The blade of a van's lower front suspension arm joins a pivot tube, 36 mm in diameter and 164 mm long, to the ball joint that carries the wheel; 800 are needed a year, in spray and grit. From the middle of the pivot axis, which runs along the van, the ball sits 235 mm outboard and 6 mm forward, level with the axis; its housing is 46 mm across, with M8 screws 35 mm ahead of and behind the ball, and a spring strut stands on two lugs 160 mm outboard. Braking pushes the ball rearward with 5.5 kN, and at full bump the strut presses down with 7.2 kN.

Bending under the strut governs. With the pivot and the ball as supports, 7.2 kN at 160 mm makes 7,200 x 160 x 75 / 235 = 0.37 kN m. I keep the blade 136 mm wide there and 10 mm thick, which gives about 160 MPa. S355 leaves more than half in hand for impact.

Braking bends it in its own plane, where its width makes it very stiff: under 35 MPa, even at the root. The root spreads to 152 mm along the pivot tube for a long weld.

Laser-cut plate needs no tool and gives both hands from one shape: turned face down, it fits the other side with the ball still 6 mm forward. Near the pivot the middle carries little, so a tapering window from 38 to 100 mm takes out weight, and it ends well before the strut's lugs. The ball housing passes through a 46.5 mm hole. Its two screws go into threads in the plate itself, so no nuts are needed above.

The part in OpenSCAD (millimetres):

```openscad
// Lower arm, as it lies on the left. X runs outboard from the pivot axis and Y rearward; the axis lies at Z = 5, halfway up the plate.

$fn = 96;
eps = 0.01;

LOWER_PIVOT = [150, 170];
LOWER_BALL = [385, 170];
ARM_T = 10;
BALL_SHIFT = 6;

JOINT_SCREWS = 35;
JOINT_D = 46;
PIVOT_D = 36;
reach = LOWER_BALL[0] - LOWER_PIVOT[0];
shift = -BALL_SHIFT;
waist = [160, 68];
window = [[38, 36], [100, 20]];

tip = [[reach - 8, JOINT_SCREWS + 13], [reach + 18, JOINT_SCREWS + 9], [reach + 33, 0]];
root = [[PIVOT_D / 2, 76], waist];
outline = concat(
    root,
    [for (p = tip) [p[0], shift + p[1]]],
    [for (i = [1, 0]) [tip[i][0], shift - tip[i][1]]],
    [for (i = [1, 0]) [root[i][0], -root[i][1]]]
);
holes = [
    [reach, shift, JOINT_D + 0.5],
    [reach, shift + JOINT_SCREWS, 8],
    [reach, shift - JOINT_SCREWS, 8]
];

// Rounds outer and inner corners alike.
module rounded(radius) {
    offset(r = -radius) offset(r = 2 * radius) offset(delta = -radius) children();
}

// Flat on Z = 0; holes are [x, y, diameter].
module plate(corners, t, holes = [], radius = 0) {
    difference() {
        linear_extrude(t) rounded(radius) polygon(corners);
        for (h = holes)
            translate([h[0], h[1], -eps]) cylinder(d = h[2], h = t + 2 * eps);
    }
}

module opening() {
    offset(r = 12) offset(delta = -12)
        polygon(concat(window, [for (i = [1, 0]) [window[i][0], -window[i][1]]]));
}

difference() {
    plate(outline, ARM_T, holes, 4);
    translate([0, 0, -eps]) linear_extrude(ARM_T + 2 * eps) opening();
}
```
